- Holds the rear bearing of a robot joint's motor, and the brake and circuit boards behind it.
- Datum: the housing face it is screwed to, plus toward the rear.
- Housing: 80 mm bore; four M3 threads on an 88 circle at 45°, 135°, 225° and 315°. Room to 94.6 mm across behind the face.
- Bearing: 37 outside, 7 wide, from −4.3 to 2.7. Its outer ring must slide, pushed forward with 135 N by a wave washer 1 mm high when fitted. It must not fall out before assembly.
- Motor: windings up to −2.5, between radii 27.8 and 37.6; rotor end at −8.
- Brake: 66 across, 2.5 N m, with three M3 screws on a 58 circle at 0°, 120° and 240°, reaching 5 mm in.
- Board spacers: three M3 studs, 4 long, on an 84 circle at 60°, 180° and 300°.
- Motor leads come out at 90°. A wire bundle passes at 0°, outside X = 43.
- Number needed: 6,000 a year.

The bearing must sit true to the stator's bore, so seat and spigot are turned together, in 6061-T6. Holes and a slot follow.

A short 79.98 mm spigot centres the carrier. The flange behind the housing face is 4.5 mm thick, enough for the spacers' 4 mm studs. Inside the spigot the plate grows to 6.3 mm, which gives the brake screws their 5 mm of thread and still clears the windings by 0.7 mm.

The bearing's boss reaches forward inside the ring of windings, to 1.2 mm from the rotor, so the bearing takes little extra length. Its seat is 0.02 mm over size, so the outer ring slides under the washer. A thin lip backs the washer, and a snap-ring groove in front keeps the bearing in while the unit is handled.

An 11 mm slot, open at the rim, lets the motor leads out. The side is cut flat at 43 mm for the wire bundle.

CAD program (build123d, mm):

```python
"""Large bearing carrier. The housing face that it is screwed to lies at Z = 77, and plus is toward the rear."""

import math
from build123d import *

LEAD = 0.4
SLIP = 0.01
PUSH = 0.003  # over size on the radius: H6 seat of a bearing whose inner ring is pressed
PITCH = {2: 0.4, 2.5: 0.45, 3: 0.5, 4: 0.7, 5: 0.8, 6: 1}
CLEARANCE = {2: 2.4, 2.5: 2.9, 3: 3.4, 4: 4.5, 5: 5.5, 8: 9}
BOARD = 1.6
SEAL_WIDTH = 4
MAGNET = 1.5
SENSOR_GAP = 1.3  # board to magnet ring: 0.9 of chip and 0.4 of air
WASHER = 1
TUBE_PITCH = 0.5
LOCK_WASHER = 0.5
TIE_SPAN = 7
TIE_ABOVE = 6
LID_BRIM = 3.2
CAP_CORD = 1.5
CARRIER_PLATE = 4.5
CLIP, CLIP_GROOVE = 1.1, 0.5  # groove of a snap ring in a bore: width, depth
SHAFT_CLIP = 0.7
CLIP_PLAY = 0.1
RIB_ANGLES, POST_ANGLES, BRAKE_ANGLES, CAM_ANGLES = (45, 135, 225, 315), (60, 180, 300), (0, 120, 240), (0, 90, 180, 270)
WIPER_LIP = 1.6


def circle_points(r, angles):
    return [(r * math.cos(math.radians(a)), r * math.sin(math.radians(a))) for a in angles]


class Bolts:
    """A ring of equal screws: thread, length, radius of the circle, angles, and the thickness that they clamp."""

    def __init__(self, d, length, r, angles, grip):
        self.d, self.length, self.r, self.angles, self.grip = d, length, r, angles, grip
        self.count = len(angles)
        self.points = circle_points(r, angles)
        self.tap_depth = length - grip + 1.6 * PITCH[d]
        self.drill_depth = self.tap_depth + 1.6 * PITCH[d]

    def at(self, z):
        return [Pos(x, y, z) for x, y in self.points]


class RadialBolts(Bolts):
    """Screws or pins that point at the axis; r is that of their tops."""

    def at(self, z):
        return [radial(angle, self.r, z).location for angle in self.angles]


def evenly(count, start=0):
    return [start + 360 * k / count for k in range(count)]


class JointSize:
    """One size of joint. Z runs from the face that the output is screwed to toward the cap, X toward the side port.
    Bearings are (bore, outside, width), seals (bore, outside), the wave washer (width, strip, waves), the thermal pad (x, y, length, rib width), the window (width, height), and the drive board's sockets (x, y, facing)."""

    def __init__(j, **sizes):
        vars(j).update(sizes)
        j.port = Plane((j.port_out, 0, j.port_z), (0, 0, -1), (1, 0, 0))
        j.hub_z = -j.spigot - 4
        j.spline_z = j.coupling.grip
        j.seal_z, j.lip_z = j.spline_z - SEAL_WIDTH, j.spline_z + j.register
        j.cross_z = j.spline_z + j.spline_width
        j.brim_z = j.cross_z + j.cross_width
        j.pilot_z, j.web_z = j.brim_z - 8, j.brim_z + j.brim
        j.outer_z, j.gear_head_z = j.brim_z - j.outer_width, j.brim_z + j.gear_bolts.grip
        j.web_top, j.floor_z = j.web_z + j.web, j.web_z + j.floor
        j.front_clip_z = j.web_z + SEAL_WIDTH
        j.front_z = j.front_clip_z + CLIP - CLIP_PLAY
        j.shaft_clip_z = j.front_z - SHAFT_CLIP + CLIP_PLAY
        j.collar_z = j.front_z + j.front_bearing[2]
        j.shoulder_top, j.stack_z = j.collar_z + 1.3, j.collar_z + 2
        j.coil_top = j.stack_z + j.stack + j.end_turn
        j.carrier_z = j.coil_top + 2.5
        j.brake_z = j.carrier_z + CARRIER_PLATE
        j.washer_z = j.brake_z - 0.8 - WASHER
        j.rear_z = j.washer_z - j.rear_bearing[2]
        j.clip_z = j.rear_z - 0.3 - CLIP
        j.boss_z = j.clip_z - 1.1
        j.encoder_z = j.brake_z + j.long_post
        j.magnet_z = j.encoder_z - SENSOR_GAP - MAGNET
        j.tube_bearing_z = j.magnet_z - 1.5 - j.tube_bearing[2]
        j.shaft_top = j.tube_bearing_z - 0.5
        j.motor_hub_z = j.brake_z + j.brake_height - 0.5
        j.tube_z, j.tube_top = j.hub_z + BOARD, j.magnet_z + MAGNET - 0.3
        j.drive_z = j.encoder_z + BOARD + j.short_post
        j.drive_top = j.drive_z + BOARD
        j.lid_z, j.top = j.rear - LID_BRIM, j.rear + j.ring_height
        j.window_depth = round(j.port_out - math.sqrt(j.shell_r ** 2 - j.window[0] ** 2 / 4) + 0.5, 1)
        j.tie_z = j.port_z + j.window[1] / 2 + TIE_ABOVE
        j.tie_holes, j.tie_depth = [(j.port_z - j.tie_z, j.tie_y + side * TIE_SPAN / 2) for side in (1, -1)], j.port_out - j.shell_r + 2
        j.flats_z = j.brake_z + j.brake_bolts.grip - 1.5
        j.rim_r, j.wiper_r = j.gear_r - 0.1, j.gear_r + WIPER_LIP
        j.front_seat_r, j.hub_seat_r = j.front_bearing[1] / 2 + PUSH, j.rear_bearing[0] / 2 - 0.5
        j.shaft_seal = j.front_bearing[:2]
        j.key_ways = circle_points(j.coupling.r, j.way_angles)
        j.flat_x = j.stator_r + 3
        j.hub_screws, j.hub_screw_z = RadialBolts(2, 3, j.flats / 2 + 3, (90, 270), 0), (j.motor_hub_z + j.tube_bearing_z) / 2
        j.tube_length, j.tube_thread = j.tube_top - j.tube_z, j.seal_z - j.tube_z + 0.5
        j.tube_tap_depth = j.seal_z - j.tube_z - 2.2 * TUBE_PITCH
        j.screw_seal_seat = (j.cap_bolts.d + 2.5 * j.screw_cord, 0.8 * j.screw_cord)
        j.nose_r = j.front_bearing[0] / 2 - 0.5
        j.shaft_z = j.cam_z + j.cam_bolts.grip
        j.cap_groove_r, j.ledge_z, j.crown_r = j.lid_r - 0.8 * CAP_CORD, j.rear - 1.4 * CAP_CORD, j.ring_r - 0.3


LARGE = JointSize(
    name="Large", radius=58, port_z=72, port_out=66, rear=132, flank=26,
    ring_r=47, ring_height=4, ring_rim=2.2, ring_floor=1.5, cap_bolts=Bolts(3, 10, 51.5, RIB_ANGLES, 4.7),
    lid_r=56.7, fin_angle=165, cord=1.5, screw_cord=1, shell_r=54.1, web=6, floor=8, shoulder_r=22, rib=9, window=(44, 38), tie_y=-9,
    coupling=Bolts(4, 12, 51, evenly(12, 15), 5), key_way=5, way_angles=evenly(12, 5), dowel=(4, 10), pilot_r=45, spigot=4,
    gear_r=55, spline_r=42.5, flex_r=31.2, register_r=33.5, register=2, spline_width=10, cross_width=21, outer_width=19.5, brim=3, gear_ring_r=45.25, flange_ring_r=34,  # size 25 gear
    spline_bolts=Bolts(4, 20, 38.5, evenly(16), 15), gear_bolts=Bolts(4, 16, 49.5, evenly(12, 26.5), 9.9), spot_face=9, cam_z=7, cam_bolts=Bolts(3, 10, 13.2, CAM_ANGLES, 5),
    output_seal=(40, 47), front_bearing=(35, 47, 7), rear_bearing=(25, 37, 7), tube_bearing=(20, 27, 4), wave=(2.4, 0.5, 4),  # 135 N of preload
    stator_r=40, air_r=25, rotor_bore=32, stack=16, end_turn=5.5, slots=18, poles=16, lead_r=35.5, lead_slot=11,
    carrier_r=47, carrier_bolts=Bolts(3, 10, 44, RIB_ANGLES, CARRIER_PLATE), brake_r=33, brake_height=18, brake_bolts=Bolts(3, 16, 29, BRAKE_ANGLES, 11), flats=23,
    tube_r=9, tube_wall=1, grommet_hole=14, output_ring=(20, 34), motor_ring=(41, 56), sensors=("iC-MU", "iC-MU150"), encoder_socket=(-4, -35, 270),
    posts=Bolts(3, 6, 42, POST_ANGLES, BOARD + LOCK_WASHER), post_hex=5, long_post=30, short_post=6, board_hole=18, pad=(-19, 18, 20, 4),
    sockets={"J1": (21, 0, 0), "J2": (-31, 0, 0), "J3": (4, 18, 90), "J4": (-4, -35, 270), "J5": (-14, -30, 270), "J6": (-5.5, -26.5, 90), "J7": (5.5, -19, 90)},
    headers={"J1": "Micro-Fit 2x5", "J2": "Micro-Fit 2x3", "J6": "Nano-Fit 4"},
)


def corners(points):
    """An outline of (r, z) or (r, z, chamfer) as plain points."""
    plain = []
    for k, (r, z, *edge) in enumerate(points):
        for other in (points[k - 1], points[(k + 1) % len(points)]) if edge else ():
            part = edge[0] / math.dist((r, z), other[:2])
            plain.append((r + (other[0] - r) * part, z + (other[1] - z) * part))
        if not edge:
            plain.append((r, z))
    return plain


def half_section(*points, rounded=(), radius=1.5):
    """The sketch of a round piece about Z; the corners listed in rounded get a fillet."""
    with BuildSketch(Plane.XZ) as sketch:
        Polygon(*corners(points), align=None)
        if rounded:
            fillet([v for v in sketch.vertices() if any(math.dist((v.X, v.Y), p) < 0.01 for p in rounded)], radius)
    return sketch.sketch


def ring_section(inner, outer, bottom, top, edge=None):
    return half_section(*[(r, z, edge) if edge and r else (r, z) for r, z in ((inner, bottom), (outer, bottom), (outer, top), (inner, top))])


def level(z, down=False):
    return Plane((0, 0, z), (1, 0, 0), (0, 0, -1 if down else 1))


def radial(angle, r, z):
    """A face on the side of a round piece."""
    out = Vector(1, 0, 0).rotate(Axis.Z, angle)
    return Plane(out * r + Vector(0, 0, z), (0, 0, 1), out)


def carrier_outline(j):
    seat_r, spigot_z = j.rear_bearing[1] / 2 + SLIP, j.coil_top + 0.7
    outside = [(seat_r + 3, j.boss_z, 0.3), (seat_r + 3, spigot_z), (j.stator_r - SLIP, spigot_z, LEAD), (j.stator_r - SLIP, j.carrier_z), (j.carrier_r, j.carrier_z, 0.3), (j.carrier_r, j.brake_z, 0.2)]
    inside = [(seat_r - 2.6, j.brake_z), (seat_r - 2.6, j.washer_z + WASHER), (seat_r, j.washer_z + WASHER), (seat_r, j.boss_z, LEAD)]
    return outside, inside


j = LARGE

outside, inside = carrier_outline(j)
with BuildPart() as carrier:
    revolve(half_section(*outside, *inside))
    revolve(ring_section(0, j.rear_bearing[1] / 2 + CLIP_GROOVE, j.clip_z, j.clip_z + CLIP), mode=Mode.SUBTRACT)
    for bolts, d in ((j.carrier_bolts, CLEARANCE[j.carrier_bolts.d]), (j.brake_bolts, j.brake_bolts.d), (j.posts, j.posts.d)):
        with Locations(*bolts.at(j.brake_z)):
            Hole(d / 2)
    with BuildSketch(level(j.boss_z)):  # way out for the motor's leads
        with Locations((0, j.lead_r + 10)):
            SlotCenterToCenter(20, j.lead_slot, rotation=90)
    extrude(amount=j.brake_z - j.boss_z, mode=Mode.SUBTRACT)
    split(bisect_by=Plane.YZ.offset(j.flat_x), keep=Keep.BOTTOM)  # way for the port lead

result = carrier.part
```
